A drone leans forward in fast flight, and its lidar should then look level. Make the seat that pitches the lidar up by 10 degrees on the flat nose deck.

The lidar is 72 mm across, weighs 315 g and gives off 16 W. Its base has four M3 threads, 7 mm deep, on a 40 mm square. Take the point on the deck straight below the centre of the lidar's base as datum. The deck has four M3 nuts, at 43 mm to either side and 16 mm ahead and behind. Free space is 110 mm across the aircraft at the nuts, and 39 mm both ahead and behind.

A 4 g landing puts 12 N on the seat. It stands in sun and rain. The lidar should sit as low as its screws allow. 120 a year.

A sloping seat with screws from two directions would take several set-ups to mill; printed, it is one piece off the machine. I use ASA, which stands sun and rain, and print it on its flat base in 0.1 mm layers, so that the slope comes out in fine steps.

ASA passes little of the lidar's 16 W on to the deck. The lidar is 48 mm high, so its sides and top have about 0.015 m2, from which still air takes roughly 12 W/m2 per degree. Left running on the ground it would settle up to 16 / (0.015 x 12) = 89 °C above the air, and ASA softens near 100 °C. The wind of flight cools it several times better. In still air it must therefore run for no more than five minutes at a time: that warms its 315 g, at about 0.9 J/g per degree, by 17 °C at most. It must then fly, or cool for half an hour, before the next such run, or the warmth adds up.

The body is a 72 mm cylinder cut at 10 degrees. It is 9.5 mm high at the centre, about 3 mm at the rear edge and 16 mm at the front. Four screws come up from below, in 6.5 mm pockets that leave 3 mm of plastic under each thread. An M3 x 8 button-head screw then reaches 5 mm into the lidar. At the rear pair the seat is about 6 mm high, so the heads, 1.65 mm high, still sink in with about 1.2 mm to spare; a 3 mm cap head would stand out below. The lidar is therefore fitted to the wedge first.

The lidar does not yet sit as low as its screws allow. LIDAR_RISE must come down from 9.5 to 8.8 mm: the rear heads then keep 1.2 - 0.7 = 0.5 mm, enough for a pocket roof that sags a little in the print, and the rear edge is still about 2.5 mm high.

A base plate, 98 x 46 x 4 mm, carries the four deck screws outside the lidar, where a key reaches them.

The model, in OpenSCAD:

```openscad
// Lidar wedge.

$fn = 192;

HEAD_PITCH = 10;
LIDAR_RISE = 9.5;
LIDAR_D = 72;
LIDAR_HOLES = [40, 40];
WEDGE_EARS = [98, 46, 4];
WEDGE_HOLES = [86, 32];
CLEAR_M3 = 3.4;
LIDAR_GRIP = 3;
eps = 0.01;

// The corners of a rectangular hole pattern.
function grid(pitch) = [for (j = [-1, 1], i = [-1, 1]) [i * pitch[0] / 2, j * pitch[1] / 2]];

module lidar_seat() {
    translate([0, 0, LIDAR_RISE]) rotate([HEAD_PITCH, 0, 0]) children();
}

module holes(points, d) {
    for (p = points) translate(p) circle(d = d);
}

module rounded_rectangle(size, r) {
    offset(r = r) square([size[0] - 2 * r, size[1] - 2 * r], center = true);
}

module ears() {
    linear_extrude(WEDGE_EARS[2])
        difference() {
            rounded_rectangle([WEDGE_EARS[0], WEDGE_EARS[1]], 6);
            holes(grid(WEDGE_HOLES), CLEAR_M3);
        }
}

module wedge() {
    difference() {
        union() {
            cylinder(d = LIDAR_D, h = 2 * LIDAR_RISE);
            ears();
        }

        lidar_seat() {
            // everything above the tilted seat
            translate([-LIDAR_D, -LIDAR_D, 0])
                cube([2 * LIDAR_D, 2 * LIDAR_D, 3 * LIDAR_RISE]);

            // screws from below, heads sunk to leave the grip
            for (p = grid(LIDAR_HOLES)) translate([p[0], p[1], -LIDAR_GRIP]) {
                translate([0, 0, -eps]) cylinder(d = CLEAR_M3, h = LIDAR_GRIP + 1);
                translate([0, 0, -2 * LIDAR_RISE]) cylinder(d = 6.5, h = 2 * LIDAR_RISE);
            }
        }
    }
}

wedge();
```
